Linking an air gripper's piston to its two levers, this rod pushes with up to 161 N and pulls with 138 N over a 4.65 mm stroke; 2,000 are needed a year. Measured from its lower end, which rests on the piston's web, it sits in a 5.5 mm pilot with a small O-ring of 1 mm cord in a 7 mm gland around it, is held by an M3 screw reaching 4.5 mm in, and runs through an O-ring of 6 × 2 mm in a 9.5 mm gland and a 6 mm bronze bush that ends 19.15 mm up. A hardened 2.5 mm cross pin, 8 mm long, must lie 25.5 mm up with two lever arms side by side on it, 4 mm wide together, in a body slot of 9 mm above an 8.4 mm hole; the rod is fitted from above.

Seal and bush both need a smooth track that doesn't rust, so the rod is turned from stainless 303 and ground to 5.97 mm there. That squeezes the 2 mm cord by about 12%, lightly enough to keep drag low. The lower end steps down to 5.46 mm: it centres the piston and carries the small O-ring. Pulling loads the M3 screw with 138 / 5.03 = 27 MPa. Since the rod comes from above, its top can be wider than the bush's 6 mm bore. An 8 mm head is slotted 4.2 mm wide to take both lever arms, with 1.9 mm of metal on each side. The pin's hole is 2.52 mm, a slip fit, because the slot's walls keep the pin from leaving. A blade in the same slot holds the rod while the screw is tightened.

The model, in CadQuery:

```python
"""Piston rod."""

import math
import cadquery as cq

PITCH = {2: 0.4, 2.5: 0.45, 3: 0.5, 4: 0.7, 5: 0.8}
DRILL_POINT = 140
TAP_LEAD, TAP_ROOM = 2, 1.5  # pitches that a tap goes past the full thread, and the drill past the tap
LEAD = 0.3  # lead-in chamfer
EDGE = 0.2  # broken edge
STROKE = 4.65
CIRCLIP_Z = 1.5
CIRCLIP_T = 1
PLUG_H = 4.5
BUMPER_T = 1.5
RECESS_DEPTH = 0.8
PISTON_SCREW_M = 3
PISTON_WEB = 1.5
ROD_D = 5.97
ROD_STUB_D = 5.46
ROD_STUB_L = 5.5
ROD_THREAD = 5
FORK_D, FORK_W, FORK_H, FORK_DEPTH = 8, 4.2, 7.6, 6.4
PIN_DROP = 2.5
PIN_HOLE, PIN_LEAD = 2.52, 0.3  # a slip fit: the walls of the body's slot keep the pin in
PIVOT_Z = 37
PLUG_Z = CIRCLIP_Z + CIRCLIP_T
PLUG_TOP = PLUG_Z + PLUG_H
BUMPER_PROUD = BUMPER_T - RECESS_DEPTH
PISTON_Z = PLUG_TOP + BUMPER_PROUD
PIN_Z = PIVOT_Z - STROKE / 2
ROD_Z = PISTON_Z + PISTON_WEB
ROD_L = PIN_Z + PIN_DROP - ROD_Z


def point_length(d):
    return d / 2 / math.tan(math.radians(DRILL_POINT / 2))


def tap_depth(m, full):
    return full + TAP_LEAD * PITCH[m]


def drill_depth(m, full):
    return tap_depth(m, full) + TAP_ROOM * PITCH[m]


def turned(outline):
    """A solid about z from the (radius, z) corners of its half section."""
    return cq.Workplane("XZ").polyline(outline).close().revolve(360, (0, 0, 0), (0, 1, 0))


def tapped(m, full, sink):
    """A countersunk hole with that length of full thread, the tap's lead and the drill's hole beyond it, from z = 0 upward."""
    core, thread, depth = m - PITCH[m], tap_depth(m, full), drill_depth(m, full)
    return turned([(0, 0), (sink / 2, 0), (m / 2, (sink - m) / 2), (m / 2, thread), (core / 2, thread),
                   (core / 2, depth), (0, depth + point_length(core))])


def rod_outline():
    stub, rod, fork, under = ROD_STUB_D / 2, ROD_D / 2, FORK_D / 2, ROD_L - FORK_H
    return [(stub - LEAD, 0), (stub, LEAD), (stub, ROD_STUB_L), (rod, ROD_STUB_L + 1), (rod, under),
            (fork - LEAD, under), (fork, under + LEAD), (fork, ROD_L - LEAD), (fork - LEAD, ROD_L)]


blank = turned([(0, 0), *rod_outline(), (0, ROD_L)])
screw_hole = tapped(PISTON_SCREW_M, ROD_THREAD, PISTON_SCREW_M + 2 * EDGE)
fork_slot = (
    cq.Workplane("XY", origin=(0, 0, ROD_L - FORK_DEPTH))
    .box(2 * FORK_D, FORK_W, FORK_DEPTH, centered=(True, True, False))
)
rod = (
    blank
    .cut(screw_hole)
    .cut(fork_slot)
    .copyWorkplane(cq.Workplane("XZ", origin=(0, -FORK_D / 2, ROD_L - PIN_DROP)))
    .cskHole(PIN_HOLE, PIN_HOLE + 2 * PIN_LEAD, 90)
)

result = rod
```
